A parcel-sorting robot stands at the rear on two casters, joined by a beam that swings 3° either way about a fore-and-aft pivot, so that both stay on uneven floor; 500 beams are needed a year. From the pivot's axis (y sideways, z up, in mm), a 35 mm round boss passes through at the origin, and the slots, 20.2 long and 10.2 wide, that locate the 8 mm caster pads are centred at y = ±190, the pads' tops at z = 52. Spring caps 22 wide press up at y = ±98, z = 35 when the beam is level, 20 mm rubber buffers at y = ±60 with tops at z = −11 end the swing, the chassis floor lies at z = −31, and one caster may briefly carry the whole rear load of 1.1 kN, acting up to 212 from the pivot.

All the contacts lie in one upright plane, so a flat plate can reach every one of them with its edge. I laser cut it from 10 mm S235, which welds to the boss and the caster pads.

The lower edge steps to suit each neighbour. It lies at z = −7.3 over the buffers, which leaves 3.7 mm, taken up at about 3° by the buffer's outer edge. It rises to z = 35 for the spring caps and to z = 52 for the pads. Tabs 20 mm wide and 4 mm deep drop into the pads' slots and place them for welding. The boss hole is 35.3 mm.

The arm is most stressed at y = 132, where it is 24.7 mm deep. There 1.1 kN × 80 mm gives 87 N/mm², against a yield of 235. A 110 × 34 mm slot above the pivot takes off 0.27 kg.

The model, in build123d:

```python
"""Rear rocker, drawn flat about the pivot's axis: x is sideways (the brief's y) and y is up (the brief's z)."""

from build123d import *

BASE_Z = 20
BASE_T = 5
FLOOR = BASE_Z + BASE_T
TAB_DEEP = 4
PAD_TAB = 20
ROCKER_T = 10
REAR_ROCKER_BOTTOM = 48.7
PIVOT_Z = 56
BOSS_D = 35
REAR_STOP_ARM = 60
SPRING_ARM = 98
SPRING_L = 56
SPRING_SEAT_T = 4
SPRING_CAP_T = 6
SPRING_TOP = FLOOR + SPRING_SEAT_T + SPRING_L + SPRING_CAP_T
CASTER_Y = 190
CASTER_H = 100
PAD_T = 8
SIDES = (1, -1)

low, seat, knee, tip = REAR_ROCKER_BOTTOM - PIVOT_Z, CASTER_H + PAD_T - PIVOT_Z, SPRING_ARM + 22, CASTER_Y + 45
heel, land = REAR_STOP_ARM + 14, SPRING_TOP - PIVOT_Z
half = [(18, -25), (REAR_STOP_ARM - 18, low), (heel, low), (heel + 3, land), (knee, land), (knee + 12, seat), (tip, seat), (tip, seat + 14), (knee - 20, seat + 28)]
with BuildPart() as rocker:
    with BuildSketch() as outline:
        Polygon(*half, *[(-x, y) for x, y in reversed(half)], align=None)
        fillet(outline.vertices(), 3)
        with Locations(*[(s * CASTER_Y, seat) for s in SIDES]):
            Rectangle(PAD_TAB, 2 * TAB_DEEP)
        Circle(BOSS_D / 2 + 0.15, mode=Mode.SUBTRACT)
        with Locations((0, 44)):
            SlotOverall(110, 34, mode=Mode.SUBTRACT)
    extrude(amount=ROCKER_T / 2, both=True)

result = rocker.part
```
